Two acetal sliders direct the air in a diaphragm pump. This part is the surface they run on, and its ports connect them to the housing below. It must stay airtight under them on dry, unlubricated air, with grease only at assembly.

The origin is the middle pilot passage, X is the sliding direction and Y runs backwards. The housing's cavity is 44 × 65 mm with 6.5 mm corners, centred on Y18.5. In its floor are three 5 × 22 mm passages at 9 mm pitch on Y28, and three of 3.3 mm at 8.5 mm pitch on Y0. M4 threads lie at X±15, Y9.5 and Y46.5. A rubber seal round the passages presses up from below.

The main slider travels 9 mm and has sealing lands 5.4 mm wide; the pilot slider travels 14 mm on lands of 2.9 mm. At mid-travel each must shut both outer ports. Air at 8.4 bar presses them down with up to 550 N and 180 N. 5,000 pumps a year take one each.

Flat sliders seal only on a hard, flat, smooth face. I use 420 stainless, which can be hardened, and lap it on both sides. The underside matters too, because screws would pull an uneven plate out of flat.

The blank is cut by laser, and the small holes are drilled in a jig before hardening. At 4.8 mm the plate is thick enough to stay flat between its screws, with the seal pushing up from below. It is 43.4 × 64.4 mm, which leaves 0.3 mm all round in the cavity.

The three main ports are 5 × 22 mm. A 5.4 mm land overlaps each outer one by 0.2 mm a side at mid-travel, so supply never meets exhaust. Between ports there are 4 mm of metal.

The pilot ports are 2.5 mm holes, which gives the 2.9 mm lands the same 0.2 mm overlap. They are smaller than the 3.3 mm passages below, so a shift of 0.3 mm in the cavity doesn't cover them. Four 4.5 mm holes take the M4 screws.

The part in FreeCAD (millimetres):

```python
"""Valve plate."""

import FreeCAD as App
import Part
from FreeCAD import Vector

CAVITY = (44, 65, 6.5)
CAVITY_Y = 18.5
VALVE_PLATE_T = 4.8
PLATE_PLAY = 0.6
MAIN_Y = 28
MAIN_PORTS = (9, 5, 22)
PILOT_PORTS = (8.5, 2.5, 5)
PLATE_SCREWS = [(x, MAIN_Y + y) for x in (-15, 15) for y in (-18.5, 18.5)]


def rounded_plate(x, y, width, length, radius):
    """Plate centred on (x, y), with rounded upright edges."""
    box = Part.makeBox(width, length, VALVE_PLATE_T, Vector(x - width / 2, y - length / 2, 0))
    upright = [e for e in box.Edges if e.BoundBox.ZLength > VALVE_PLATE_T / 2]
    return box.makeFillet(radius, upright)


def valve_ports():
    ports = []
    for i in (-1, 0, 1):
        ports.append(rounded_plate(i * MAIN_PORTS[0], MAIN_Y, MAIN_PORTS[1], MAIN_PORTS[2], 1.5))
        ports.append(Part.makeCylinder(PILOT_PORTS[1] / 2, VALVE_PLATE_T, Vector(i * PILOT_PORTS[0], 0, 0)))
    return ports


plate = rounded_plate(0, CAVITY_Y, CAVITY[0] - PLATE_PLAY, CAVITY[1] - PLATE_PLAY, CAVITY[2])
screws = [Part.makeCylinder(2.25, VALVE_PLATE_T, Vector(x, y, 0)) for x, y in PLATE_SCREWS]
plate = plate.cut(valve_ports() + screws)

result = plate
Part.show(result)
```
